Close the front of an oil-filled thruster motor and house its pressure compensator. Datum: the bearing plate's face, z outward. The aluminium housing is 64 mm outside, bore 52, and ends at z 13 with four M3 threads on 29 mm radius at 60, 135, 225 and 300°. A 2 mm pin stands 2.5 mm out of the plate, at 23.4 mm radius and 60°.

The piston's O-ring suits a 38 mm bore; its groove is centred on z 45 and moves 8 mm each way. A 26 mm boss, at z 63 in mid-stroke, must stop on your end wall after 8 mm. A 31 mm spring behind the piston pushes with up to 106 N. The piston's 6 mm pin shows its mark at z 83, level with your front.

Also fit a 7/16-20 connector with 10 mm of thread, an M5 filling plug and a 12 mm zinc button on an M4 stud. Oil stays under 1.2 bar over the sea, which must reach the spring. 160 a year.

Inside and outside pressures nearly cancel, so sealing and sliding decide, not strength. I turn it from 6061 and hard anodise it, which gives the piston a hard bore. The zinc's thread and seat and the seats of the M3 heads are masked and stay bare, or the zinc would protect neither nose nor housing.

The spigot carries a 2 mm O-ring in a groove of 48.8 mm floor, squeezed 20 % in the housing. The flange is 26 mm thick, to hold connector and plug on opposite sides at z 26. Each has a spot-faced seat; from the connector's seat to the bore there are 10.2 mm for its thread.

Those ports would cut the piston's ring as it goes in. The bore is therefore at least 39.6 mm as far as z 32.5 and narrows to 38 mm by z 35.5, just short of the ring's groove at its innermost.

Beyond the flange the nose is 50 mm across, which leaves room for the M3 heads. The end wall runs from z 71, where the boss stops, to z 83. It has a 6.2 mm hole for the pin, a 3 mm hole for the sea and a sunk seat for the zinc.

CAD program (CadQuery, mm):

```python
"""Motor nose. Here z counts from the middle of the propeller's guard: the bearing plate's face, the brief's z 0, lies at z 109."""

import math
import cadquery as cq

CLEAR = {3: 3.4, 4: 4.5, 5: 5.5, 6: 6.6, 8: 9}
CORD_GROOVE = 2.65
PORT = 11.11  # 7/16-20 UNF, for micro circular bulkhead connectors
BUTTON_ANODE = (12, 5, 4, 5)
BODY_D = 64
BODY_END = 122
SPIGOT_D = 52
PLATE_END = 109
PLATE_PIN, PLATE_PIN_AT, PLATE_PIN_OUT = (2, 6), (23.4, 60), 2.5  # it clocks the plate to the nose
NOSE_STEP = 148
NOSE_D = 50
NOSE_END = 192
NOSE_PORT_Z = 135
PIN_D = 6
CYLINDER_D = 38
CYLINDER_END = 180
PORT_RELIEF = (39.6, 141.5, 3)  # the piston's ring passes the ports untouched: bore, its end, length of the 15 degree lead-in
NOSE_ANODE = (15, 180, 186)  # radius, angle, seat
NOSE_ROUND = 19
NOSE_GROOVE = (48.8, 114, CORD_GROOVE)  # floor diameter, z, width
NOSE_SCREW_R = 29
SPOT_DEPTH = 2
NOSE_SCREW_AT = (60, 135, 225, 300)


def sin(angle):
    return math.sin(math.radians(angle))


def cos(angle):
    return math.cos(math.radians(angle))


def polar(radius, angle, *z):
    return (radius * cos(angle), radius * sin(angle), *z)


NOSE_SEAT = BODY_D / 2 - SPOT_DEPTH
ANODE_SEAT = BUTTON_ANODE[0] + 1

# The turned piece, with its chamfers, nose radius and cord groove drawn in
spigot_r, body_r, nose_r = (SPIGOT_D - 0.08) / 2, BODY_D / 2, NOSE_D / 2
groove_r, groove_z, groove_width = NOSE_GROOVE[0] / 2, NOSE_GROOVE[1], NOSE_GROOVE[2]
nose = (
    cq.Workplane("XZ")
    .moveTo(CYLINDER_D / 2 + 2, PLATE_END)
    .lineTo(spigot_r - 0.7, PLATE_END)
    .lineTo(spigot_r, PLATE_END + 0.7)
    .lineTo(spigot_r, groove_z)
    .lineTo(groove_r, groove_z)
    .lineTo(groove_r, groove_z + groove_width)
    .lineTo(spigot_r, groove_z + groove_width)
    .lineTo(spigot_r, BODY_END)
    .lineTo(body_r - 0.4, BODY_END)
    .lineTo(body_r, BODY_END + 0.4)
    .lineTo(body_r, NOSE_STEP - 0.3)
    .lineTo(body_r - 0.3, NOSE_STEP)
    .lineTo(nose_r, NOSE_STEP)
    .lineTo(nose_r, NOSE_END - NOSE_ROUND)
    .threePointArc(
        (nose_r - NOSE_ROUND * (1 - cos(45)), NOSE_END - NOSE_ROUND * (1 - sin(45))),
        (nose_r - NOSE_ROUND, NOSE_END),
    )
    .lineTo((PIN_D + 0.2) / 2, NOSE_END)
    .lineTo((PIN_D + 0.2) / 2, CYLINDER_END)
    .lineTo(CYLINDER_D / 2, CYLINDER_END)
    .lineTo(CYLINDER_D / 2, sum(PORT_RELIEF[1:]))
    .lineTo(PORT_RELIEF[0] / 2, PORT_RELIEF[1])
    .lineTo(PORT_RELIEF[0] / 2, BODY_END)
    .close()
    .revolve(360, (0, 0, 0), (0, 1, 0))
)

# Anode seat and its thread; a thread stands at its major diameter
anode = cq.Workplane("XY", origin=polar(*NOSE_ANODE))
nose = nose.cut(anode.circle(ANODE_SEAT / 2).extrude(NOSE_END - NOSE_ANODE[2] + 1))
nose = nose.cut(anode.circle(BUTTON_ANODE[2] / 2).extrude(CYLINDER_END - NOSE_ANODE[2] - 1))

# Screw holes through the flange
nose = nose.cut(
    cq.Workplane("XY", origin=(0, 0, BODY_END - 0.1))
    .pushPoints([polar(NOSE_SCREW_R, a) for a in NOSE_SCREW_AT])
    .circle(CLEAR[3] / 2)
    .extrude(NOSE_STEP - BODY_END + 0.2)
)

# Connector port on +X and M5 fill port on -X, each with its spot face
for side, spot_d, thread_d in ((1, 22, PORT), (-1, 11, 5)):
    nose = nose.cut(
        cq.Workplane("YZ", origin=(side * NOSE_SEAT, 0, NOSE_PORT_Z))
        .circle(spot_d / 2)
        .extrude(side * (SPOT_DEPTH + 1))
    )
    nose = nose.cut(
        cq.Workplane("YZ", origin=(side * CYLINDER_D / 4, 0, NOSE_PORT_Z))
        .circle(thread_d / 2)
        .extrude(side * BODY_D / 2)
    )

# Blind hole for the plate's pin, with its drill point
pin_r, pin_depth = (PLATE_PIN[0] + 0.2) / 2, PLATE_PIN_OUT + 0.5
nose = nose.cut(
    cq.Workplane("XZ")
    .polyline([(0, -0.01), (pin_r, -0.01), (pin_r, pin_depth), (0, pin_depth + pin_r / math.tan(math.radians(59)))])
    .close()
    .revolve(360, (0, 0, 0), (0, 1, 0))
    .translate(polar(*PLATE_PIN_AT, PLATE_END))
)

# The last lets the sea in behind the piston
nose = nose.cut(
    cq.Workplane("XY", origin=(7, 0, CYLINDER_END - 1))
    .circle(3 / 2)
    .extrude(NOSE_END - CYLINDER_END + 2)
)

result = nose
```
